- Hangs a drone's payload mount on rubber, apart from the frame and the belly.
- Datum: the craft's centre, z = 0 at this part's underside, nose toward −y.
- Four cone dampers at (±63, ±56), 12 N/mm each. Each snaps into a 20 mm hole in 2 mm sheet, and its rims are 24 mm across.
- Payload shoe: 62 mm wide, from y = −45 to 35, fixed from below by M3 screws at (±25.5, ±26), whose ends stand at z = 4.
- A panel socket with an M12 × 0.75 bush at (30, −80), with a 16 mm flange.
- Travel: 2.5 mm up and 5.5 down. A hard landing with 2 kg uses it all, or 66 N at each damper.
- Above: an insulating guard at z = 6.8, with screw heads down to 5.1 at (±41, ±24).
- 300 a year, open to dust and spray.

The dampers' grooves ask for 2 mm sheet, and the room above allows little more: even hung 1 mm below the brief's height, as explained below, the carrier's top is 1.6 mm from the guard's screw heads after rising 2.5 mm, less what its arms bend. So it is one flat plate, laser cut and anodised.

A back of 76 by 80 mm covers the shoe. From it a 26 mm arm runs to each damper, leaving 3 mm of metal round the 20 mm hole. With 66 N at 48 mm from the shoe's nearest screw, the arm sees 66 × 48 / (26 × 2² / 6) = 183 MPa. 7075-T6 yields at 503, so hard landings don't bend it.

The shoe's screws end in clinch nuts, of the hardened kind for 7075-T6, in 4.2 mm holes, since 2 mm of sheet is too thin for a good thread. The nuts stand 1.5 mm high and stay under the guard, but at the brief's height the screws' ends would strike it. At the upper stop each damper presses on its arm with 12 × 2.5 = 30 N, about 40 mm from the shoe's edge. That bends the arm by 30 × 40³ / (3 × 71 700 × 26 × 2³ / 12) = 0.5 mm, so the screws' ends rise to 4 + 2.5 + 0.5 = 7.0, which is 0.2 mm too far. So before any is fitted, the carrier must be hung 1 mm lower, with a 1 mm washer between each post and the snubbing washer that stops the damper under it. That puts the guard at z = 7.8, 0.8 mm clear of the screws, and the dampers' M3 × 25 screws still enter the posts by 7 mm. Below the snubbing washer it would only add 1 mm to the upward travel. The model doesn't have these 1 mm washers yet. A 20 mm ear carries the socket in a 12.3 mm hole. Inner corners have 6 mm radii.

CAD program (FreeCAD, mm):

```python
"""Payload carrier."""

import math
import FreeCAD as App
import Part
from FreeCAD import Vector

CLINCH = {3: (4.2, 6.3, 1.5), 4: (5.4, 7.9, 2), 6: (8.7, 11, 4)}  # self-clinching nuts: hole, body, height
PLATE_T = 2
CARRIER_POST = (63, 56)  # each post still needs a 1 mm washer under it, to hang the carrier clear of the guard
CARRIER_W = 76
CARRIER_ARM = 26
CARRIER_EAR = 20
CARRIER_R = 6
CONE_HOLE = 20
SHOE = (62, 70, 15)
SHOE_SCREW = (25.5, 26)
SHOE_APRON = 10
OUTLET = (30, -80)
BUSH_D = 12


def four(x, y):
    return [(x, y), (-x, y), (-x, -y), (x, -y)]


def slot(start, end, width):
    """A plate with round ends, centred on start and end."""
    a, b = Vector(*start, 0), Vector(*end, 0)
    along = (b - a).normalize() * (width / 2)
    side = Vector(-along.y, along.x, 0)
    wire = Part.Wire([
        Part.LineSegment(a - side, b - side).toShape(),
        Part.Arc(b - side, b + along, b + side).toShape(),
        Part.LineSegment(b + side, a + side).toShape(),
        Part.Arc(a + side, a - along, a - side).toShape(),
    ])
    return Part.Face(wire).extrude(Vector(0, 0, PLATE_T))


def carrier_outline():
    """The shoe's back, with an arm to each damper and an ear for the outlet."""
    depth = SHOE[1] + SHOE_APRON
    back = Part.makeBox(CARRIER_W, depth, PLATE_T, Vector(-CARRIER_W / 2, -SHOE_APRON / 2 - depth / 2, 0))
    posts = four(*CARRIER_POST)
    outline = back.multiFuse([
        slot(posts[0], posts[2], CARRIER_ARM),
        slot(posts[1], posts[3], CARRIER_ARM),
        slot((OUTLET[0], OUTLET[1] + 2 * CARRIER_EAR), OUTLET, CARRIER_EAR),
    ]).removeSplitter()
    corners = [
        e for e in outline.Edges
        if e.BoundBox.ZLength > PLATE_T / 2
        and all(math.dist((e.CenterOfMass.x, e.CenterOfMass.y), end) > CARRIER_ARM / 2 + 1 for end in (*posts, OUTLET))
    ]
    return outline.makeFillet(CARRIER_R, corners)


holes = []
for points, d in ((four(*CARRIER_POST), CONE_HOLE), (four(*SHOE_SCREW), CLINCH[3][0]), ([OUTLET], BUSH_D + 0.3)):  # the last for the M12 x 0.75 bush of a panel socket
    for x, y in points:
        holes.append(Part.makeCylinder(d / 2, PLATE_T + 2, Vector(x, y, -1)))

carrier = carrier_outline().cut(holes)

result = carrier
Part.show(result)
```
